Cooling air drawn out of the back of a tape drive must pass only beneath its base plate, so a lid has to close the drive's top, sides and back; 20,000 are needed a year. Measured from the centre line (x), the canister's end wall (y) and a level 3 mm below the underside of its floor (z), the base plate's sides lie at x ±73 and the canister's mounting faces at x ±74, with M3 screws through both at y 292 and 373, z 28; the plate's rear face at y 162.5 has M3 threads at x ±67, z 28, and an air duct reaching x ±58 and z 27.5; and the front moulding starts at y 416 and brings a screw tab, underside at z 90.6, to (14,408). Inside, a gear of 54 mm turns below z 91.2 about (-12,226), under a pivot screw that reaches z 93.2, and the canister's own lid lies above z 95. A foam baffle, 3 mm thick and open at the duct, is stuck on the back of the drive's lid and presses against the canister all round.

The 1 mm between base plate and mounting faces sets the sheet: galvanised steel, 1 mm, stamped and folded from one blank in a progressive die. The four side screws then clamp the lid as well.

The top's outside lies at z 95, so its underside clears the pivot screw by 0.8 mm. The rear wall closes the back of the space above the base plate; it drops to z 8.2 and is cut out over the duct. Two screws hold it. It ends at x ±71, 2 mm short of the sides' inner faces, and the sides start at y 165, 3.5 mm in front of the foam baffle. The foam keeps air from being drawn straight out through the gap that this leaves at each corner, but above the base plate the gap is still open to the space between the lid and the canister's wall, and air can be drawn in there. Foil tape must close each corner from the base plate up to the roof, stuck from the side round on to the rear wall before the foam goes on.

At the front a tongue steps down to z 90.6 and lies under the moulding's tab. It has an extruded collar, because 1 mm of sheet alone gives an M3 screw only two threads.

The roof also has two dimples, which are closed. It has no lanced tabs or round holes, and each side has only the holes for its two screws. No neighbour needs more, and air could be drawn in above the base plate through any of them: three lanced tabs in slots of 21 x 14 mm and three round holes of 4, 7 and 8 mm would leave about 410 mm² open, and a third hole in each side another 9 mm². The tongue's slot is needed, but it is open for 1.5 mm on each side of the tongue, 54 mm² in all; foil tape must cover it once the tab's screw is in, pressed down on to the moulding at the front end.

The model, in FreeCAD:

```python
"""Drive cover."""

import math

import FreeCAD as App
import Part
from FreeCAD import Vector

THIN = 1.0
M3 = 3.0
M3_CLEAR = 3.4
MOUNTS = (292, 373)
MOUNT_Z = 28
DRIVE_X = 74
DRIVE_REAR = 165
DRIVE_FRONT = 416
DRIVE_TOP = 95
DRIVE_BOTTOM = 7
DIMPLES, DIMPLE = [(-24, 362), (65, 345)], (5, 1.5)
TAB, TAB_Z = (14, 408), 90.6
LID_SCREWS = (-67, 67)
DUCT_X = 58
DUCT_Z = 27.5
DECK_REAR = DRIVE_REAR - 2.5

X, Y, Z = Vector(1, 0, 0), Vector(0, 1, 0), Vector(0, 0, 1)


def rounded(box, radius, axis, sides=()):
    """A box with its edges along the axis filleted, or only those on all the given sides."""
    edges = []
    for edge in box.Edges:
        offset = edge.CenterOfMass - box.CenterOfMass
        parallel = abs(edge.tangentAt(edge.FirstParameter).dot(axis)) > 0.99
        if parallel and all(offset.dot(side) > 0 for side in sides):
            edges.append(edge)
    return box.makeFillet(radius, edges)


def channel(origin, size, inner_origin, inner_size, axis, sides):
    """A block hollowed to a folded sheet, with an inside radius of its thickness at the bends."""
    outer = Part.makeBox(*size, Vector(*origin) - X * (size[0] / 2))
    inner = Part.makeBox(*inner_size, Vector(*inner_origin) - X * (inner_size[0] / 2))
    return rounded(outer, 2 * THIN, axis, sides).cut(rounded(inner, THIN, axis, sides))


x, y = TAB
depth = DRIVE_FRONT - DRIVE_REAR
part = channel(
    (0, DRIVE_REAR, 22), (2 * DRIVE_X, depth, DRIVE_TOP - 22),
    (0, DRIVE_REAR, 22), (2 * (DRIVE_X - THIN), depth, DRIVE_TOP - THIN - 22),
    Y, [Z],
)

# The rear wall shuts the tape path, so that the air runs under the deck
foot = DRIVE_BOTTOM + THIN + 0.2
flange = DRIVE_REAR + 2 - DECK_REAR
part = part.fuse(channel(
    (0, DECK_REAR - THIN, foot), (142, flange + THIN, DRIVE_TOP - foot),
    (0, DECK_REAR, foot), (142, flange, DRIVE_TOP - THIN - foot),
    X, [Z, -Y],
))
duct = Part.makeBox(2 * DUCT_X, THIN, DUCT_Z, Vector(-DUCT_X, DECK_REAR - THIN, 0))
part = part.cut(rounded(duct, 2, Y))
for u in LID_SCREWS:
    part = part.cut(Part.makeCylinder(M3_CLEAR / 2, THIN, Vector(u, DECK_REAR, MOUNT_Z), -Y))
for v in MOUNTS:
    part = part.cut(Part.makeCylinder(M3_CLEAR / 2, 160, Vector(-80, v, MOUNT_Z), X))

d, h = DIMPLE
for at in DIMPLES:
    part = part.fuse(Part.makeCone(d / 2 + h, d / 2, h, Vector(*at, DRIVE_TOP - THIN), -Z))
    part = part.cut(Part.makeCone(d / 2 + h, d / 2, h, Vector(*at, DRIVE_TOP), -Z))

# The tongue's slot is the roof's only opening
slot = Part.makeBox(
    14, DRIVE_FRONT + 2 - (y - 10), THIN, Vector(x - 7, y - 10, DRIVE_TOP - THIN)
)
part = part.cut(rounded(slot, 0.6, Z))


def point(v, w):
    """A point of the tongue's profile."""
    return Vector(x - 5.5, v, w)


def line(start, end):
    return Part.LineSegment(point(*start), point(*end)).toShape()


def arc(start, middle, end):
    return Part.Arc(point(*start), point(*middle), point(*end)).toShape()


# Centres of the tongue's upper and lower bends
uy, uz = y - 7 - 2 * THIN, DRIVE_TOP - 2 * THIN
ly, lz = y - 8 + 2 * THIN, TAB_Z + THIN
s = THIN * math.sqrt(0.5)
tongue = Part.Wire([
    line((y - 11, DRIVE_TOP), (uy, DRIVE_TOP)),
    arc((uy, DRIVE_TOP), (uy + 2 * s, uz + 2 * s), (y - 7, uz)),
    line((y - 7, uz), (y - 7, lz)),
    arc((y - 7, lz), (ly - s, lz - s), (ly, TAB_Z)),
    line((ly, TAB_Z), (y + 6, TAB_Z)),
    line((y + 6, TAB_Z), (y + 6, TAB_Z - THIN)),
    line((y + 6, TAB_Z - THIN), (ly, TAB_Z - THIN)),
    arc((ly, TAB_Z - THIN), (ly - 2 * s, lz - 2 * s), (y - 8, lz)),
    line((y - 8, lz), (y - 8, uz)),
    arc((y - 8, uz), (uy + s, uz + s), (uy, DRIVE_TOP - THIN)),
    line((uy, DRIVE_TOP - THIN), (y - 11, DRIVE_TOP - THIN)),
    line((y - 11, DRIVE_TOP - THIN), (y - 11, DRIVE_TOP)),
])
part = part.fuse(Part.Face(tongue).extrude(X * 11))

# An extruded hole, tapped M3
part = part.fuse(Part.makeCylinder((M3 + THIN) / 2, 1.0, Vector(x, y, TAB_Z - THIN), -Z))
part = part.cut(Part.makeCylinder(M3 / 2, 1.0 + THIN, Vector(x, y, TAB_Z), -Z))

result = part.removeSplitter()
Part.show(result)
```
